- Keeps a hand-posed arm in the shoulder of a toy robot while letting it turn all the way round.
- The arm's peg comes through a 6.6 mm hole in an ABS wall. This part goes on the peg's end, inside the wall.
- Datum: the shoulder near the peg's end, 0.15 mm inside the wall's inner face. From there the last 0.7 mm of the peg is 5 mm across with two flats 3.8 mm apart.
- A 2 mm tapping screw with a 3.8 mm head goes into the peg's end along its axis.
- The wall is flat out to 6.5 mm from the axis, but for 0.6° of draft: ahead of and behind the axis it leans toward this part, by 0.06 mm at 5.5 mm out.
- A rubber ring on the peg, just outside this part, gives up to 20 mN m of drag. It must not work its way inward.
- Years of turning back and forth must not loosen the screw.
- 200,000 a year.

A screw alone would be turned by the wall's drag each time the arm moves. So this washer is keyed: a pocket 0.7 mm deep fits the peg's flats with 0.15 mm of play. The washer turns with the arm, and so does the screw.

It rubs on ABS, so I mould it in acetal, which slides well on it without grease. At 11 mm across it overlaps the 6.6 mm hole by 2.2 mm all round and stays inside the flat part of the wall. It closes the inner side of the rubber ring's groove as well.

The thickness is 1.8 mm, which leaves 1.1 mm under the screw head behind the pocket. The screw hole is 2.2 mm. When tightened, the washer seats on the peg and not on the wall, so the gap to the wall stays and screw torque doesn't change how stiffly the arm moves. That gap is 0.15 mm, less 0.06 mm for the wall's draft where the rim comes nearest, which leaves 0.09 mm.

The model, in CadQuery:

```python
"""Shoulder flange. Z runs along the peg's axis, outward through the wall: the screw's head bears at Z = 0, and the peg's shoulder, the datum, at Z = FLANGE_T."""

import cadquery as cq

CLEAR_D = 2.2
FLANGE_D = 11
FLANGE_T = 1.8
KEY_FLATS, KEY_L = 3.8, 0.7  # the peg's end turns its flange, so that the screw stays tight
RING_BORE = 5
PLAY = 0.15


flange = (
    cq.Workplane("XY")
    .circle(FLANGE_D / 2)
    .extrude(FLANGE_T)
    .faces("<Z")
    .edges()
    .chamfer(0.3)
    .faces(">Z")
    .workplane()
    .hole(CLEAR_D)
)

key_floor = cq.Workplane("XY").workplane(offset=FLANGE_T - KEY_L)
key = (
    key_floor.circle((RING_BORE + PLAY) / 2)
    .extrude(KEY_L)
    .intersect(key_floor.rect(KEY_FLATS + PLAY, FLANGE_D).extrude(KEY_L))
)

result = flange.cut(key)
```
